Inside a robot's joints the cable harness runs along the axis and twists by half a turn each way. At each end of the twisting stretch something must hold it still; that is this part's job.

Datum: the joint axis and the mounting plane; x runs through both screws.

- Mounts on two M3 threads, symmetrical about the axis. Their pitch is 37, 46 or 57 mm, depending on the joint, and one part must suit all.
- Harness: Ø7.4 to Ø13.3 mm, tied with cable ties on a rubber pad 10 × 15 × 1 mm, with its centre within 3 mm of the axis.
- Grease plugs under it at (−22.6, 22.6), (−19.1, 19.1) and (−8, 13.9), and opposite these through the axis, must stay open to a 2 mm key.
- At the 46 mm pitch it is screwed to the drive first and goes in with it, through a 66 mm bore.
- No edge may cut the wires over years of movement.
- Eight in each robot, 8,000 a year.

With 8,000 a year and one shape for all three screw pitches, a stamping in 1.5 mm stainless 304 pays for its die.

The strap goes round the harness as an arch, open on one side. The slot in each foot widens to three 3.4 mm holes, 18.5, 23 and 28.5 mm off the axis, which centre the bridge at all three screw pitches. Between them it is 1.5 mm wide, too narrow for an M3 screw. In a plain slot the bridge could slide 4.7 mm sideways at the 46 mm pitch, which would put the harness 5 mm off the axis, and its feet, 65.5 mm across their corners, pass the 66 mm bore only if centred. The holes leave it 0.23 mm of play, less than the 0.25 mm between feet and bore. Separate holes would leave a web of 1.1 mm, too thin to punch cleanly in a 1.5 mm sheet. The arch passes between the grease plugs with at least 3 mm from each plug's centre to the metal, enough for the key.

A tongue is bent up from the arch to a height of 15 mm. Its face stands 7 mm from the axis. With the 1 mm pad, a 13.3 mm harness lies 0.65 mm beyond the axis and a 7.4 mm one 2.3 mm short of it. The tongue is 7 mm wide with a 10 mm head, so that a tie can't slip off. The bend's rounded outside faces the harness. The edges are tumbled and powder coated to protect the wires.

CAD program (build123d, mm):

```python
"""Cable bridge. A strap that goes round the harness; the harness is tied to its upturned tongue."""

import math
from collections import namedtuple
from dataclasses import dataclass
from build123d import *

Bolts = namedtuple("Bolts", "circle count m first")  # screw circle, number, thread, angle of the first
CLEAR = {3: 3.4, 4: 4.5, 5: 5.5, 6: 6.6, 8: 9, 10: 11, 12: 14}


@dataclass(frozen=True)
class Drive:
    size: int
    ratio: int
    watts: int
    torque: tuple  # of the motor, rated and peak, N m
    amps: float
    holding: float  # of the brake, N m
    flange_d: float
    flange_t: float
    nose_d: float
    gear_l: float
    race_w: float
    output_d: float  # the pitch circle of the crossed rollers
    collar: float  # how far the unit keeps the diameter of its flange
    pilot_d: float
    mount: Bolts
    adapter_d: float
    adapter_t: float
    stator_d: float
    stator_l: float
    rotor_d: float
    shaft_d: float
    shaft_bore: float
    flat: float
    tube_d: float
    brake_d: float
    brake_l: float
    yoke_circle: float
    sensor_d: float
    spigot_d: float
    hub_t: float
    ring_t: float
    land_r: float  # of the hub's face on the gear; it ends inside the beams' roots
    window_r: float
    boss: tuple  # the inner side of a window: how far out its centre lies, and its radius
    root_r: float
    beam_w: float
    hub: Bolts
    hub_grip: float
    link: Bolts
    screw_l: float
    link_t: float
    link_bore: float
    skirt_d: float
    bulkhead_t: float
    grams: tuple  # gear unit, motor, brake, encoder, one bearing
    waves: int = 4  # of the washer that preloads the bearings
    wide: bool = False  # the crossed rollers fill the flange's diameter, and the unit is screwed on from behind

    unit = property(lambda d: f"{d.size} wide" if d.wide else d.size)
    pitch_d = property(lambda d: d.size * 2.54)
    can_d = property(lambda d: d.stator_d + 2 * CAN_WALL)
    bearing_d = property(lambda d: d.shaft_d + 12)
    seal_d = property(lambda d: d.shaft_d + 7)
    tube_seal_d = property(lambda d: d.stub_d + 6)
    retainer_d = property(lambda d: d.bearing_d + 18)
    encoder_d = property(lambda d: d.shaft_d + 14)
    abutment_d = property(lambda d: d.bearing_d - 3.6)
    stub_d = property(lambda d: d.shaft_d - 1)
    oring_d = property(lambda d: d.pilot_d + 5)
    stator_end = property(lambda d: STATOR_Z - d.stator_l)
    can_end = property(lambda d: d.stator_end - 3)
    spring_floor = property(lambda d: d.can_end + SPIGOT_H - BEARING_W)
    rear_bearing = property(lambda d: d.spring_floor + SPRING_H)
    shield_end = property(lambda d: d.spring_floor - 1.5)
    brake_end = property(lambda d: d.shield_end - d.brake_l)
    encoder_end = property(lambda d: d.brake_end - ENCODER_L)
    shaft_end = property(lambda d: d.encoder_end - 0.5)
    yoke_face = property(lambda d: d.encoder_end - YOKE_GAP)
    yoke_end = property(lambda d: d.yoke_face - YOKE_T)
    tube_l = property(lambda d: d.gear_l + d.hub_t - TUBE_LIP - d.yoke_end - BUSH_LIP - 0.3)
    recess_d = property(lambda d: 2 * d.window_r + 1)
    flank = property(lambda d: touching(d, d.root_r)[0][0])  # where the straight flank of a beam begins
    dowel = property(lambda d: polar(d.mount.circle / 2, 180 + d.mount.first - 180 / d.mount.count))
    shield = property(lambda d: Bolts(d.stator_d + CAN_WALL, 4, 3, 45))
    brake = property(lambda d: Bolts(d.brake_d - 8, 3, 3, 0))
    retainer = property(lambda d: Bolts(d.bearing_d + 9, 3, 3, 0))
    ears = property(lambda d: Bolts(d.encoder_d + 7, 2, 3, 25))
    yoke = property(lambda d: Bolts(d.yoke_circle, 2, 3, 90))


SPIGOT_H = 2
BEARING_W = 7
STATOR_Z = -15.5
CAN_WALL = 6
ENCODER_L = 6
TUBE_LIP = 2.5
BEAMS = 8
SPRING_H = 1.5
YOKE_GAP = 1.5
YOKE_T = 4.5
BUSH_LIP = 1.5
LARGE = Drive(size=40, ratio=160, watts=750, torque=(2.6, 6.6), amps=4.6, holding=4,
              flange_d=148, flange_t=16, nose_d=125.5, gear_l=64, race_w=20, output_d=114, collar=58, pilot_d=112, mount=Bolts(136, 12, 6, 15),
              adapter_d=160, adapter_t=9.5, stator_d=104, stator_l=27, rotor_d=66, shaft_d=35, shaft_bore=30, flat=1, tube_d=28,
              brake_d=84, brake_l=13, yoke_circle=57,
              sensor_d=134, spigot_d=40, hub_t=16, ring_t=18, land_r=36.5, window_r=53, boss=(32, 10), root_r=3, beam_w=5,
              hub=Bolts(64, 8, 10, 22.5), hub_grip=10, link=Bolts(120, 8, 8, 22.5), screw_l=25, link_t=12, link_bore=96, skirt_d=151,
              bulkhead_t=13, grams=(4400, 1150, 420, 45, 30))
BOARD_CIRCLE = 37
BRIDGE_T, BRIDGE_R, TONGUE_W, TONGUE_H, TONGUE_Y, TONGUE_HEAD = 1.5, 1.5, 7, 15, 7, (10, 3)
BRIDGE_HALF = [(TONGUE_W / 2, 17), (10, 17), (14.5, 7), (14.5, -4), (32.5, -4), (32.5, 4), (22.5, 4), (14, 23)]  # the strap passes between the grease plugs


def polar(r, angle):
    return r * math.cos(math.radians(angle)), r * math.sin(math.radians(angle))


def pair(pitch):
    return (pitch / 2, 0), (-pitch / 2, 0)


def sketch(outline, plane=Plane.XZ):
    with BuildSketch(plane, mode=Mode.PRIVATE) as drawn:
        with BuildLine():
            for a, b in zip(outline, [*outline[1:], outline[0]]):
                RadiusArc(a[:2], b[:2], b[2]) if len(b) == 3 else Line(a[:2], b)
        make_face()
    return drawn.sketch


def touching(d, r):
    """The centres of two circles of radius r on the flank of the first beam: at the hub's boss, and at the ring."""
    (x, y), side = polar(d.boss[0], 180 / BEAMS), d.beam_w / 2 + r
    return (x + math.sqrt((d.boss[1] + r) ** 2 - (y - side) ** 2), side), (math.sqrt((d.window_r - r) ** 2 - side ** 2), side)


BRIDGE_SLOTS = tuple(zip(pair(BOARD_CIRCLE), pair(LARGE.yoke_circle)))  # from the 37 mm screw pitch to the 57 mm one
SMALL_YOKE_CIRCLE, SLOT_NECK = 46, 1.5  # the third screw pitch; the slots' width between their holes, too narrow for a screw
BRIDGE_HOLES = (*pair(BOARD_CIRCLE), *pair(SMALL_YOKE_CIRCLE), *pair(LARGE.yoke_circle))  # they centre the bridge at each pitch

outer = BRIDGE_R + BRIDGE_T
half = [(TONGUE_W / 2, TONGUE_Y + outer), *BRIDGE_HALF]
bend = [(TONGUE_Y + outer, 0), (TONGUE_Y, outer, outer), (TONGUE_Y, TONGUE_H), (TONGUE_Y + BRIDGE_T, TONGUE_H), (TONGUE_Y + BRIDGE_T, outer),
        (TONGUE_Y + outer, BRIDGE_T, -BRIDGE_R)]
with BuildPart() as part:
    extrude(sketch(half + [(-x, y) for x, y in reversed(half)], Plane.XY), BRIDGE_T, dir=(0, 0, 1))
    extrude(sketch(bend, Plane.YZ), TONGUE_W / 2, both=True)
    with Locations((0, TONGUE_Y + BRIDGE_T / 2, TONGUE_H - TONGUE_HEAD[1] / 2)):
        Box(TONGUE_HEAD[0], BRIDGE_T, TONGUE_HEAD[1])
    with BuildSketch():
        for (x0, _), (x1, _) in BRIDGE_SLOTS:
            SlotCenterPoint(((x0 + x1) / 2, 0), (x1, 0), SLOT_NECK)
        with Locations(*BRIDGE_HOLES):
            Circle(CLEAR[3] / 2)
    extrude(amount=BRIDGE_T, mode=Mode.SUBTRACT)

result = part.part
```
